Two pinions on one upright shaft run on two parallel racks and keep a forklift's arm from tilting. Both are the same piece, and the upper one sits upside down. Each rack has module 6, a 20° pressure angle and 50 mm wide teeth, and its pitch line is 60 mm from the shaft's axis. Each pinion passes 27 kN at the teeth into the shaft, which is ground to 55.04 mm. The shaft has two opposite keyways, 16 mm wide and 6 mm deep, for keys 10 mm high and 100 mm long; their middle lies 52.5 mm from the pinion's outer face. A motor's pinion, 36 mm wide, also drives the upper one. Both pinions must have their teeth in line. There is 130 mm of length free along the shaft, which is pushed in through the pinions at assembly. 240 a year.

The distance to the pitch line and the module give 20 teeth. They are 50 mm wide, like the rack's. At 27 kN the root stress is about 27,000 / (50 x 6 x 0.32) = 280 MPa, so the pinion is hobbed from 42CrMo4.

The torque is 27 kN x 60 mm = 1,620 N m, and the keys decide the rest. Two keys take 29.5 kN each, on 4 mm of height and 84 mm of straight length: 88 MPa. One key alone would see twice that. To bury a 100 mm key, a hub of 85 mm diameter and 55 mm length follows the teeth, for 105 mm in all.

Each keyway lies on the middle of a tooth. Turning the piece upside down therefore leaves the teeth where they were, and both pinions line up. The bore is 55.06 mm, so the shaft slides through. An M8 set screw in the hub presses on a key and stops the pinion from creeping.

CAD program (FreeCAD, mm):

```python
"""Rack pinion."""

import math

import FreeCAD as App
import Part
from FreeCAD import Vector

PRESSURE, BACKLASH = math.radians(20), 0.2  # all gears
RACK = (1540, 50, 60)
RACK_MODULE = 6
PINION_TEETH = 20
SHAFT_D, SHAFT_HUB = 55, (85, 55)


def turned(outside, bore, edge=1):
    """A round piece along z from 0, from its steps outside and inside."""
    (wide_d, wide), (hub_d, hub_long) = outside
    r, hub_r, bore_r, long = wide_d / 2, hub_d / 2, bore / 2, wide + hub_long
    points = [
        (r - edge, 0), (r, edge), (r, wide - edge), (r - edge, wide),
        (hub_r, wide), (hub_r, long - edge), (hub_r - edge, long),
        (bore_r + edge, long), (bore_r, long - edge), (bore_r, edge), (bore_r + edge, 0),
    ]
    corners = [Vector(x, 0, z) for x, z in points]
    profile = Part.Face(Part.makePolygon(corners + corners[:1]))
    return profile.revolve(Vector(0, 0, 0), Vector(0, 0, 1), 360)


def teeth(module, count):
    """The face of a 20 degree involute gear with a tooth on +x, and the root that the hob's rounded tip leaves."""
    pitch, step, nose = module * count / 2, 2 * math.pi / count, 0.17 * module
    base, tip, deep = pitch * math.cos(PRESSURE), pitch + module, 1.25 * module - nose

    def involute(r):
        a = math.acos(min(base / r, 1))
        return math.tan(a) - a

    def half(r):
        return (math.pi * module / 2 - BACKLASH) / (2 * pitch) + involute(pitch) - involute(r)

    def spot(r, a):
        return Vector(r * math.cos(a), r * math.sin(a), 0)

    def spline(points):
        curve = Part.BSplineCurve()
        curve.interpolate(points)
        return curve.toShape()

    land = math.pi * module / 4 + BACKLASH / 2 - deep * math.tan(PRESSURE) - nose / math.cos(PRESSURE)
    root = []
    for lean in map(math.radians, (0, 25, 45, 58, 66)):
        x, y = deep * math.tan(lean) + nose * math.sin(lean), pitch - deep - nose * math.cos(lean)
        root.append((math.hypot(x, y), step / 2 - math.atan2(x, y) + (deep * math.tan(lean) - land) / pitch))
    start = max(base, root[-1][0]) + 0.1 * module
    radii = [start + (tip - start) * (k / 4) ** 1.5 for k in range(5)]
    flank = root + [(r, half(r)) for r in radii]
    (low, foot), edges = root[0], []
    for mid in (k * step for k in range(count)):
        edges.append(spline([spot(r, mid - a) for r, a in flank]))
        edges.append(Part.Arc(spot(tip, mid - half(tip)), spot(tip, mid), spot(tip, mid + half(tip))).toShape())
        edges.append(spline([spot(r, mid + a) for r, a in flank]))
        edges.append(Part.Arc(spot(low, mid + foot), spot(low, mid + step / 2), spot(low, mid + step - foot)).toShape())
    return Part.Face(Part.Wire(edges))


def gear(module, count, wide, bore, key, hub):
    """A spur gear from z = 0, with DIN 6885 keyways (width, depth in the hub, one on +x or two opposite) and a hub with an M8 set screw over a key."""
    long = wide + hub[1]
    blank = turned([(module * (count + 2) + 0.02, wide), hub], bore)
    # Turn the seam into a tooth gap, so that it splits no tooth tip
    blank = blank.rotated(Vector(0, 0, 0), Vector(0, 0, 1), 180 / count)
    piece = teeth(module, count).extrude(Vector(0, 0, long)).common(blank)

    depth = bore / 2 + key[1]
    low = (1 - key[2]) * depth
    piece = piece.cut(Part.makeBox(depth - low, key[0], long, Vector(low, -key[0] / 2, 0)))

    screw = Part.makeCylinder(4, hub[0] - bore / 2, Vector(bore / 2, 0, wide + hub[1] / 2), Vector(1, 0, 0))
    return piece.cut(screw)


SHAFT_KEY = (16, 10, 100)
RACK_PINION = (RACK_MODULE, PINION_TEETH, RACK[1], SHAFT_D + 0.06, (SHAFT_KEY[0], 4.3, 2), SHAFT_HUB)

result = gear(*RACK_PINION)
Part.show(result)
```
